The left shank of an exoskeleton ends in a steel tube, and the foot hangs from it on a sprung hinge. This part joins the two. Positions are from the hinge's pivot.

- Tube: 17.95 mm outside, 12 mm inside. It comes down to the pivot from the outer side, 21° off upright, and ends 30 mm short of it. Wires inside it must get out toward the wearer's side.
- Fork on the foot: 14.1 mm gap, its floor 9.5 mm below the pivot, to be filled with a 1 mm washer on each side; an 8 mm pin turns in the fork's bearings.
- Two spring plungers face up, 22 mm ahead and behind, 2.5 mm below the pivot. Each pushes with up to 1.55 kN. The foot's rest angle must be adjustable there.
- The fork's top is flat, 3 mm below the pivot, out to 38.5 mm, but for the plungers' 25.5 mm wells and the ears that hold the bearings, 11 mm in radius about the pivot. Swing must end on it at 11° each way, with 1.7 kN.
- A cover fixes to the front and rear, 26 mm up.
- Yearly need: 40.

I mill this in one piece from 7075, since a joint between hub, arms and socket would sit where the loads meet. The hub is 12 mm thick with a 7.97 mm bore that grips the pin.

An arm reaches 38 mm each way, 17 mm deep. At 22 mm each has an M6 thread for a thrust screw with a swivel ball. The ball bears level with the pivot, so it hardly slides on the plunger, and turning the screw sets the rest angle. The last 7 mm of each arm's underside slopes at 11°, so it lands flat on the fork, on the 4 mm or so outside the plunger's well. With stop and spring both pushing, the arm's root sees about 68 N m on 578 mm³, or 118 MPa.

The socket is 25 mm square outside, leaned outward 21°, and takes 32 mm of tube in an 18.05 mm bore, glued and crossed by an M4 screw. A 10 mm passage below meets a 6.5 mm side hole for the wires. M3 threads front and rear hold the cover.

The part in CadQuery (millimetres):

```python
"""Left ankle rocker."""

import math
import cadquery as cq

ANKLE_SWING = 11  # each way from the middle of the stops
LEAD_IN = 0.4
PIN_D = 8
PIN_BORE = PIN_D - 0.03
ROD_D = 18
ROD_PLAY = 0.05
STRUT_IN = 21
ROCKER_T = 12
ROCKER_ARM = 38
ROCKER_Z = (3, 20)
ROCKER_HUB = 8.5
SOCKET_W = 25
SOCKET = (30, 62)
BLOCK_TOP = -3
SPRING_Y = 22
PITCH = {2.5: 0.45, 3: 0.5, 4: 0.7, 5: 0.8, 6: 1, 18: 1}


def tap(body, plane, m, depth):
    """Blind threads, drilled three pitches deeper."""
    start = cq.Workplane(plane)
    body = body.copyWorkplane(start).hole(m - PITCH[m], depth + 3 * PITCH[m])
    return body.copyWorkplane(start).hole(m, depth)


SOCKET_AXIS = cq.Location((0, 0, 0), (0, 1, 0), -STRUT_IN)


def beside_socket(x, s):
    p = (SOCKET_AXIS * cq.Location((x, 0, s))).toTuple()[0]
    return p[0], p[2]


def make_right_ankle_rocker():
    """Its thrust screws bear level with the pivot, and so hardly slide; the arms' ends land flat on the fork, whose top is BLOCK_TOP."""
    t, w, (low, high), swing = ROCKER_T / 2, SOCKET_W / 2, ROCKER_Z, math.radians(ANKLE_SWING)
    heel = (low - BLOCK_TOP / math.cos(swing)) / math.tan(swing)
    tip = low + (ROCKER_ARM - heel) * math.tan(swing)
    neck = 2.6

    back = beside_socket(-w, 25)
    socket = (
        cq.Workplane("XZ")
        .polyline([(-t, low), (t, low), (t, 24), beside_socket(w, SOCKET[1]), beside_socket(-w, SOCKET[1]), back, (-t, 14)])
        .close()
        .extrude(w, both=True)
        .edges(cq.selectors.NearestToPointSelector((t, 0, 24)))
        .fillet(5)
        .edges(cq.selectors.NearestToPointSelector((back[0], 0, back[1])))
        .fillet(3)
        .edges(cq.selectors.NearestToPointSelector((-t, 0, 14)))
        .fillet(5)
    )
    arms = (
        cq.Workplane("YZ")
        .moveTo(-ROCKER_HUB, 0)
        .threePointArc((0, -ROCKER_HUB), (ROCKER_HUB, 0))
        .lineTo(ROCKER_HUB, low - neck)
        .tangentArcPoint((ROCKER_HUB + neck, low), relative=False)
        .lineTo(heel, low)
        .lineTo(ROCKER_ARM, tip)
        .lineTo(ROCKER_ARM, 9)
        .lineTo(SPRING_Y + 5, high)
        .lineTo(-SPRING_Y - 5, high)
        .lineTo(-ROCKER_ARM, 9)
        .lineTo(-ROCKER_ARM, tip)
        .lineTo(-heel, low)
        .lineTo(-ROCKER_HUB - neck, low)
        .tangentArcPoint((-ROCKER_HUB, low - neck), relative=False)
        .close()
        .extrude(t, both=True)
    )
    rocker = socket.union(arms)

    pivot = cq.Workplane("YZ", origin=(t, 0, 0))
    rocker = rocker.copyWorkplane(pivot).cskHole(PIN_BORE, PIN_BORE + 2 * LEAD_IN, 90, ROCKER_T)

    springs = cq.Workplane("XY", origin=(0, 0, high))
    rocker = rocker.copyWorkplane(springs).pushPoints([(0, -SPRING_Y), (0, SPRING_Y)]).hole(6, high - low)

    mouth = cq.Workplane(cq.Plane(SOCKET_AXIS * cq.Location((0, 0, SOCKET[1]))))
    bore = ROD_D + ROD_PLAY
    rocker = rocker.copyWorkplane(mouth).cskHole(bore, bore + 2 * LEAD_IN, 90, SOCKET[1] - SOCKET[0])
    rocker = rocker.copyWorkplane(mouth).hole(10, SOCKET[1] - 21)  # way for the foot's wires

    rocker_wire = cq.Workplane("YZ", origin=(t, 0, 23))
    rocker = rocker.copyWorkplane(rocker_wire).hole(6.5, 12)

    pin_x, pin_z = beside_socket(0, sum(SOCKET) / 2)
    strut_pin = cq.Workplane("XZ", origin=(pin_x, -w, pin_z))
    rocker = rocker.copyWorkplane(strut_pin).hole(4.1, SOCKET_W)

    for way in (-1, 1):
        boot_screw = cq.Plane(origin=(0, way * w, 26), xDir=(1, 0, 0), normal=(0, way, 0))
        rocker = tap(rocker, boot_screw, 3, 7)
    return rocker


part = make_right_ankle_rocker()

result = part.mirror("YZ")
```
